Terminal on top of an outdoor bushing, taking 4,500 A from a vertical stem to a busbar.

- Datum: the terminal's lower edge, on the stem axis.
- Stem: copper, M55 x 3, ending 92 mm above the datum with a 3 mm chamfer.
- Busbar: 150 mm wide, flat face vertical, bolted through four 18 mm holes on a 70 mm square. The bolts must be reachable from both sides.
- The busbar's direction is known only on site. The terminal must be set to any angle, then fixed with ordinary spanners, and be removable later.
- A nut on the same stem comes up to 14 mm below the datum.
- Side load: 1,575 N, square to the busbar's face, at the middle of the holes.
- 2,000 a year.

Aiming calls for a joint that turns and then grips. The boss is threaded on the stem and slit, with two ears drawn together by M12 screws 43 mm from the axis. At 40 Nm each they give about 33 kN together, and the thread presses all round. One full turn moves the flag only 3 mm, so it stays clear of the nut.

The boss is 89 mm high and uses all the full thread. The palm is 150 x 20 mm, 1.5 A/mm² at full width. Its holes are centred at 173 mm, and even the lower row clears the stem's end. The side load bends the palm over 84 mm: 132 Nm / 9,200 mm³ = 14 MPa.

Cut from solid, it would start as a 36 kg block, so it is hot-forged in brass CW617N with 1 degree draft. The palm is then milled on both sides, the boss threaded, and the 4 mm slit sawn last.

The part in build123d (millimetres):

```python
"""Flag."""

from math import radians, tan
from build123d import *

DRAFT, FORGE_R = 1, 2.5  # draft and root fillets of the forged flag
STEM_D = 55
FLAG_H = 248
PALM_W, PALM_T, PALM_BACK = 150, 20, 55
PALM_HOLE, PALM_SQUARE = 18, 70
TAPER_Z, SLOPE_Z = 44, 61  # where the palm's edges run into the boss, and where its back slopes in
BOSS_W, BOSS_H, BLEND_R, BOSS_EDGE, HEEL_R = 80, 89, 30, 2, 1
EAR_TIP, EAR_W, EAR_R = 60, 56, 10
GAP_W, GAP_FLOOR, GAP_R, SLIT_W = 24, 30, 3, 4
SCREW_X, SCREW_SPACING, SPOT_D, SPOT_Y = -43, 40, 25, 26
SCREW_HOLE = 13.5
SCREW_D = 12
PALM_FRONT = PALM_BACK - PALM_T
PALM_Z = FLAG_H - PALM_W / 2
SCREW_ZS = [(BOSS_H + side * SCREW_SPACING) / 2 for side in (-1, 1)]
STANDING = (Align.CENTER, Align.CENTER, Align.MIN)


def rise(run, angle):
    return run * tan(radians(angle))


def flag_body():
    """The flag without its holes and slit. The dies part at the palm's front face."""
    parting = Plane.YZ.offset(PALM_FRONT)
    with BuildPart() as body:
        with BuildSketch() as plan:  # boss and ears, seen from above
            radius = BOSS_W / 2 - rise(PALM_FRONT, DRAFT)
            Circle(radius)
            Polygon((0, 0), (PALM_FRONT, 0), (PALM_FRONT, BOSS_W / 2), (0, radius), align=None)
            Polygon((0, 0), (0, EAR_W / 2 + rise(EAR_TIP, DRAFT)), (-EAR_TIP, EAR_W / 2), (-EAR_TIP, 0), align=None)
            mirror(about=Plane.XZ)
            split(bisect_by=parting, keep=Keep.BOTTOM)
            fillet(plan.vertices().filter_by(lambda v: -EAR_TIP + 1 < v.X < -1 and abs(v.Y) > 1), BLEND_R)
        extrude(amount=BOSS_H)
        with BuildSketch(Plane.XZ) as side:
            with Locations((PALM_FRONT, BOSS_H / 2)):
                Trapezoid(BOSS_H, PALM_FRONT + EAR_TIP, 90 - DRAFT, rotation=90, align=(Align.CENTER, Align.MIN))
            fillet(side.vertices().group_by(Axis.X)[0], EAR_R)
        extrude(amount=BOSS_W, both=True, mode=Mode.INTERSECT)
        rim = body.edges().filter_by(Axis.Y, reverse=True).filter_by(lambda e: e.center().X < 0.1 - EAR_TIP or abs(e.center().Z - BOSS_H / 2) > 1)
        fillet(rim, BOSS_EDGE)
        with BuildSketch() as gap:  # between the ears
            with Locations((-EAR_TIP, 0)):
                Trapezoid(GAP_W, EAR_TIP - GAP_FLOOR, 90 - DRAFT, rotation=-90, align=(Align.CENTER, Align.MIN))
            fillet(gap.vertices().group_by(Axis.X)[-1], GAP_R)
        extrude(amount=BOSS_H, mode=Mode.SUBTRACT)
        with BuildSketch(parting * Pos(0, TAPER_Z)):  # a wall for the root fillet to run out on
            Rectangle(PALM_W, PALM_W, align=(Align.CENTER, Align.MIN))
        extrude(amount=PALM_T)
        root = body.edges().filter_by_position(Axis.X, PALM_FRONT - 0.1, PALM_FRONT + 0.1)
        fillet(root.filter_by_position(Axis.Z, TAPER_Z + 1, BOSS_H + 1), FORGE_R)
        split(bisect_by=parting, keep=Keep.BOTTOM)
        with BuildSketch(parting) as palm:
            Polygon((0, 0), (BOSS_W / 2, 0), (BOSS_W / 2, TAPER_Z), (PALM_W / 2, FLAG_H - PALM_W),
                    (PALM_W / 2, FLAG_H), (0, FLAG_H), align=None)
            mirror(about=Plane.YZ)
            fillet(palm.vertices().group_by(Axis.Y)[0], HEEL_R)
        extrude(amount=-FLAG_H, mode=Mode.INTERSECT)
        extrude(palm.sketch, PALM_T, taper=DRAFT)
        split(bisect_by=Plane((PALM_FRONT, 0, 0), z_dir=(-SLOPE_Z, 0, PALM_T)))
    return body.part


with BuildPart() as flag:
    add(flag_body())
    Hole(STEM_D / 2)
    with Locations(Plane.YZ * Pos(0, PALM_Z)):
        with GridLocations(PALM_SQUARE, PALM_SQUARE, 2, 2):
            Hole(PALM_HOLE / 2)
    with Locations(*[Plane.XZ * Pos(SCREW_X, z) for z in SCREW_ZS]):
        Hole(SCREW_D / 2)  # tapped in the far ear
        Cylinder(SCREW_HOLE / 2, BOSS_W, align=STANDING, mode=Mode.SUBTRACT)
        with Locations((0, 0, SPOT_Y)):
            Cylinder(SPOT_D / 2, BOSS_W, align=STANDING, mode=Mode.SUBTRACT)
    Box(EAR_TIP, SLIT_W, BOSS_H, align=(Align.MAX, Align.CENTER, Align.MIN), mode=Mode.SUBTRACT)

result = flag.part
```
